We need the sloping plate that closes each end of a grapple's hood and carries load from the top flange to the frame. Measure from the middle of its top edge, down the slope, which is 51° from horizontal. The top edge lies on the flange. The side panels meet its two side edges, 177 mm from the middle at the top and 0.63 mm further out for every millimetre down. Two stop plates meet it 215 mm down, each spanning 206 to 331 mm from the middle. Two 6 mm frame cheeks, inner faces at ±202 mm, meet its inside from 152 mm down. As the jaws close, a valve and its hose ends swing out through the plate's plane; keep 200 mm of width clear from 120 mm down. Allow 30 kN of vertical load. It works outdoors among stone and brash. 300 a year.

The plate has to join flange, panels and cheeks and still let the valve through, so it becomes a portal: a crosspiece on top and two legs. I laser-cut it flat from 10 mm S355, weld it in and paint it; it needs no bend.

The opening starts 91 mm down, 130 mm wide, and widens to 264 mm at 127 mm down. At 120 mm it is already about 238 mm wide, which clears the valve's 200. At the foot it is 384 mm wide, so each leg's inner edge lies 10 mm inside its cheek, which leaves room for a weld on that side.

Each leg is about 120 mm wide at the foot. The 30 kN load becomes 30/sin 51° = 39 kN along the slope, and over two legs of 120 × 10 mm that is 16 MPa of direct pull. The rest of the section is there for bending round the opening and for knocks. The outline is all straight cuts.

The part in FreeCAD (millimetres):

```python
"""End plate."""

import math

import FreeCAD as App
import Part
from FreeCAD import Vector

PIVOT_X, PIVOT_DROP = 335, 314
FLANGE_L = 370
FLANGE_W = 360
SLOPE = 51  # of the hood, on all four sides
END_T, END_DROP = 10, 2
ARCH_FOOT, ARCH = 192, [(132, 127), (65, 91)]  # half width, and distance down the slope
PANEL_DROP = 6
SIDE_CORNER = (325, 134)
SIDE_NOSE = 57
STOP_RISE = 12


def heading(a, b):
    return math.degrees(math.atan2(b[1] - a[1], b[0] - a[0]))


def tangent(a, b):
    """Heading of the outward normal of the straight from circle a to circle b."""
    return heading(a, b) + math.degrees(math.acos((a[2] - b[2]) / math.dist(a[:2], b[:2])))


def outline(*items):
    """A face through corners, joined by straights."""
    points = [Vector(x, y, 0) for x, y in items]
    return Part.Face(Part.makePolygon(points + points[:1]))


def both_sides(half):
    return [*half, *[(-x, y) for x, y in reversed(half) if x]]


RUN, FALL = math.cos(math.radians(SLOPE)), math.sin(math.radians(SLOPE))
RIGHT_NOSE = (PIVOT_X, 0, SIDE_NOSE)
STOP_ANGLE = tangent((*SIDE_CORNER, 0), RIGHT_NOSE)
END_SLANT = (
    (SIDE_CORNER[0] - FLANGE_L / 2) * math.sin(math.radians(STOP_ANGLE))
    + (PIVOT_DROP - END_DROP - SIDE_CORNER[1]) * math.cos(math.radians(STOP_ANGLE))
    - STOP_RISE
) / math.sin(math.radians(SLOPE + STOP_ANGLE))  # down to the stop plates

top = FLANGE_W / 2 - (PANEL_DROP - END_DROP) * RUN / FALL
profile = outline(*both_sides([
    (top, 0),
    (top + END_SLANT * RUN, -END_SLANT),
    (ARCH_FOOT, -END_SLANT),
    *[(x, -down) for x, down in ARCH],
]))

result = profile.extrude(Vector(0, 0, END_T))
Part.show(result)
```
